Design the bracket that holds a servo upright by the end of its case, at shoulder and elbow of a robot's two light arms: four a year. Take the servo's shaft as datum, with z along it and y pointing away from the case; the case ends at y −38.5 mm, is 32 mm thick along z, and has M2 threads in both faces at x ±8, y −36. Beneath, the bracket bolts to a flat plate with four M2 socket screws on a radius of 8 mm, on the x and z axes, put in from the servo's side before the servo is seated; their heads are 3.8 mm across and 2 mm high. Holding the arm level takes 0.28 N m about the shaft, and a stalled servo gives 1.5 N m. It is used indoors.

A stalled servo is the worst case. Its 1.5 N m acts on screws 16 mm apart in two faces, 1.5 / 0.016 / 2 = 47 N each, which printed nylon bears. For four pieces, printing in PA12 powder needs no mould, and it forms pockets and ears in one go.

The bracket is a shallow U, 25 mm wide. Its 4 mm base lies under the case, and ears 3 mm thick rise 6.2 mm up both faces, just past the M2 threads, with 2.5 mm of nylon left above the holes. The gap between the ears is drawn at 32.1 mm, which leaves the case 0.1 mm of play. Powder printing scatters by about 0.3 mm either way, so a gap may come out at 31.8 mm, 0.2 mm too tight: try each bracket on its servo, and file the ears' inner faces until the case slides in without force.

The screws to the plate lie under the servo, so their heads must vanish. Hexagonal pockets of 4.3 mm, 2.1 mm deep, take them just below the seat and leave 1.9 mm of nylon to clamp. That is only 0.1 mm to spare, and by the same scatter a pocket may come out 1.8 mm deep, with its head 0.2 mm proud: try a screw in each pocket before the bracket is bolted down, and where the head stands above the seat, deepen the pocket to 2.1 mm with a 4 mm end mill. A 6 mm hole goes through the middle of the base. The ears' corners are rounded by 3 mm, and the bottom edges under the ears have a 1 mm chamfer.

The part in FreeCAD (millimetres):

```python
"""Saddle. Takes a servo by the end of its case."""

import math

import FreeCAD as App
import Part
from FreeCAD import Vector

CLEAR = {2: 2.4, 3: 3.4, 4: 4.5, 5: 5.5, 6: 6.6}
SERVO_TAIL = 38.5
SERVO_FLANGE = 16
SERVO_BACK = 19
HORN_R = 8
SERVO_END_HOLES = [(-8, -36), (8, -36)]
HORN_HOLES = [(HORN_R, 0), (0, HORN_R), (-HORN_R, 0), (0, -HORN_R)]
SADDLE_W, SADDLE_T, SADDLE_EAR, NUT_POCKET = 25, 4, 3, 4.3


def drill(shape, d, places, direction, depth):
    return shape.cut([Part.makeCylinder(d / 2, depth, p, direction) for p in places])


SADDLE_POCKET = 2.1

bottom, inside = -SERVO_TAIL - SADDLE_T, SERVO_FLANGE + 0.05
half = inside + SADDLE_EAR
top = bottom + SADDLE_T + 6.2

saddle = Part.makeBox(SADDLE_W, top - bottom, 2 * half, Vector(-SADDLE_W / 2, bottom, -half))
saddle = saddle.makeFillet(3, [
    e for e in saddle.Edges
    if abs(e.CenterOfMass.y - top) < 0.01 and abs(e.CenterOfMass.z) < 0.01
    and e.BoundBox.ZLength > half
])
saddle = saddle.cut(Part.makeBox(SADDLE_W, 10, 2 * inside, Vector(-SADDLE_W / 2, -SERVO_TAIL, -inside)))
saddle = saddle.makeChamfer(1, [
    e for e in saddle.Edges
    if abs(e.CenterOfMass.y - bottom) < 0.01 and abs(abs(e.CenterOfMass.z) - half) < 0.01
])

# through both ears
depth = SERVO_BACK + 1
saddle = drill(saddle, CLEAR[2], [Vector(x, y, -depth) for x, y in SERVO_END_HOLES],
               Vector(0, 0, 1), 2 * depth)

seat = [Vector(x, -SERVO_TAIL, z) for x, z in HORN_HOLES]
down = Vector(0, -1, 0)
corner_r = NUT_POCKET / 2 / math.cos(math.pi / 6)
pockets = []
for p in seat:
    corners = [
        p + Vector(corner_r * math.cos(i * math.pi / 3), 0, corner_r * math.sin(i * math.pi / 3))
        for i in range(6)
    ]
    hexagon = Part.Face(Part.makePolygon(corners + corners[:1]))
    pockets.append(hexagon.extrude(down * SADDLE_POCKET))
saddle = saddle.cut(pockets)
saddle = drill(saddle, CLEAR[2], seat, down, SADDLE_T)
saddle = drill(saddle, 6, [Vector(0, -SERVO_TAIL, 0)], down, SADDLE_T)

result = saddle
Part.show(result)
```
